This fixed axle carries one rotating drive screw and lets the motor's cable in. The rover needs 8 a year. All z run outboard from the inner face of the mount.

- Mount: 8 mm thick, 28 mm pilot bore with a 0.5 mm chamfer at its outboard mouth, four countersunk M6 clearance holes on a 46 mm circle. A cable duct takes the first 5 mm of the depth. The M6 screws are set with thread locker, which also seals their through threads, so that no water passes the V-ring there.
- V-ring: sits on 60 mm, z = 8 to 17.
- Lip seal: runs on 35 mm, z = 19.5 to 26.5.
- Ball bearing: 30 mm bore, z = 29 to 42.
- Motor sleeve: 30 mm socket from z = 42, its floor at z = 54.5, with four M4 clearance holes on a 22 mm circle and a 4 mm dowel hole on the same circle. It clamps the bearing.
- Cable: 7 mm, sealed by an M12 x 1.5 gland, 15 mm across flats, tightened from the mount's side.
- Loads: 300 N across the axis at z = 233; 300 N thrust; 8 N m.
- Wet grit outside.

A seal running in grit wants a hard, rustproof track, so the axle is stainless 420. It is turned from bar, then the 35 mm track is hardened, and track, shoulder and journal are ground.

The 22 mm bore takes a box spanner for the gland, which screws into a 12 mm thick end wall. That leaves a 4 mm wall under the 30 mm journal. The stone load bends its root by 300 × (233 - 29) = 61 N m. With a section modulus of 1,884 mm³ that is 32 MPa, so the bore costs no strength that matters.

The 60 mm flange does two jobs: it seats the V-ring, and its 10 mm thickness takes the four M6 threads. A short spigot, only 3 mm long, centres it in the mount and stays clear of the duct. At the far end the journal runs 12 mm past the bearing into the sleeve's socket. It stops 0.5 mm short of the socket's floor, so the M4 screws clamp the bearing's inner ring and not the axle's end.

The model, in build123d:

```python
"""Axle."""

from build123d import *

DOWN = (Align.CENTER, Align.CENTER, Align.MAX)
PITCH = {3: 0.5, 4: 0.7, 5: 0.8, 6: 1}
LEG_T = 8
PEG_IN = 6
PEG_SEAT = 3.98
DUCT_DEPTH = 5
EDGE = 0.5  # chamfer on turned ends
PILOT_D, AXLE_FLANGE_D, AXLE_FLANGE_Z, AXLE_PCD = 28, 60, 18, 46
AXLE_BORE, AXLE_MOUTH, AXLE_END, AXLE_END_PCD, AXLE_END_THREAD = 22, (25, 12), 54, 22, 7.5  # the bore takes a box spanner for the gland
MOTOR_GLAND = 12
MOTOR_GLAND_Z = 42
SEAL_D = 35
FIXED_D = 30
FIXED_Z = 29
JOURNAL_PLAY = 0.01
SPIGOT_PLAY = 0.04
AXLE_OUT = [(PILOT_D - SPIGOT_PLAY - 2 * EDGE, DUCT_DEPTH), (PILOT_D - SPIGOT_PLAY, DUCT_DEPTH + EDGE), (PILOT_D - SPIGOT_PLAY, LEG_T - 0.4), (PILOT_D + 0.8, LEG_T),
            (AXLE_FLANGE_D - 2 * EDGE, LEG_T), (AXLE_FLANGE_D, LEG_T + EDGE), (AXLE_FLANGE_D, AXLE_FLANGE_Z - 1), (AXLE_FLANGE_D - 2, AXLE_FLANGE_Z),
            (SEAL_D + 2 * EDGE, AXLE_FLANGE_Z), (SEAL_D, AXLE_FLANGE_Z + EDGE), (SEAL_D, FIXED_Z - 1.5), (SEAL_D - 2 * EDGE, FIXED_Z), (FIXED_D + 2 * EDGE, FIXED_Z),
            (FIXED_D - JOURNAL_PLAY, FIXED_Z + EDGE), (FIXED_D - JOURNAL_PLAY, AXLE_END - EDGE), (FIXED_D - JOURNAL_PLAY - 2 * EDGE, AXLE_END)]
AXLE_IN = [(AXLE_MOUTH[0], DUCT_DEPTH), (AXLE_BORE, AXLE_MOUTH[1]), (AXLE_BORE, MOTOR_GLAND_Z - EDGE), (AXLE_BORE - 2 * EDGE, MOTOR_GLAND_Z),
           (MOTOR_GLAND, MOTOR_GLAND_Z), (MOTOR_GLAND, AXLE_END - EDGE), (MOTOR_GLAND + 2 * EDGE, AXLE_END)]


def circle_of(pcd, z, inboard=False, count=4):
    return [Rot(0, 0, 360 * (k + 0.5) / count) * Location((pcd / 2, 0, z), (180 * inboard, 0, 0)) for k in range(count)]


AXLE_PEG = Pos(AXLE_END_PCD / 2, 0, AXLE_END)


def turned(outside, inside):
    """The half section between an outside and an inside outline."""
    with BuildSketch(Plane.XZ) as section:
        with BuildLine():
            Polyline([(d / 2, z) for d, z in outside + inside[::-1]], close=True)
        make_face()
    return section.sketch


def led_in_hole(d, depth):
    """A hole that goes down from z = 0, with a chamfer at its mouth."""
    with BuildPart() as hole:
        revolve(turned([(d, -depth), (d, -EDGE), (d + 2 * EDGE, 0)], [(0, -depth), (0, 0)]), Axis.Z)
    return hole.part


def tap_drill_depth(size, depth):
    return depth + 2 * PITCH[size]


def tapped_hole(size, depth):
    """A blind thread that goes down from z = 0, and the tap drill's hole beyond it."""
    core, floor = size - PITCH[size], tap_drill_depth(size, depth)
    with BuildPart() as hole:
        revolve(turned([(0, -floor - 0.3 * core), (core, -floor), (core, -depth), (size, -depth), (size, 0)], [(0, 0)]), Axis.Z)
    return hole.part


with BuildPart() as axle:
    revolve(turned(AXLE_OUT, AXLE_IN), Axis.Z)
    with Locations(*circle_of(AXLE_PCD, LEG_T, inboard=True)):
        Cylinder(3, AXLE_FLANGE_Z - LEG_T, align=DOWN, mode=Mode.SUBTRACT)  # M6
    with Locations(*circle_of(AXLE_END_PCD, AXLE_END)):
        add(tapped_hole(4, AXLE_END_THREAD), mode=Mode.SUBTRACT)
    with Locations(AXLE_PEG):
        add(led_in_hole(PEG_SEAT, PEG_IN + EDGE), mode=Mode.SUBTRACT)

result = axle.part
```
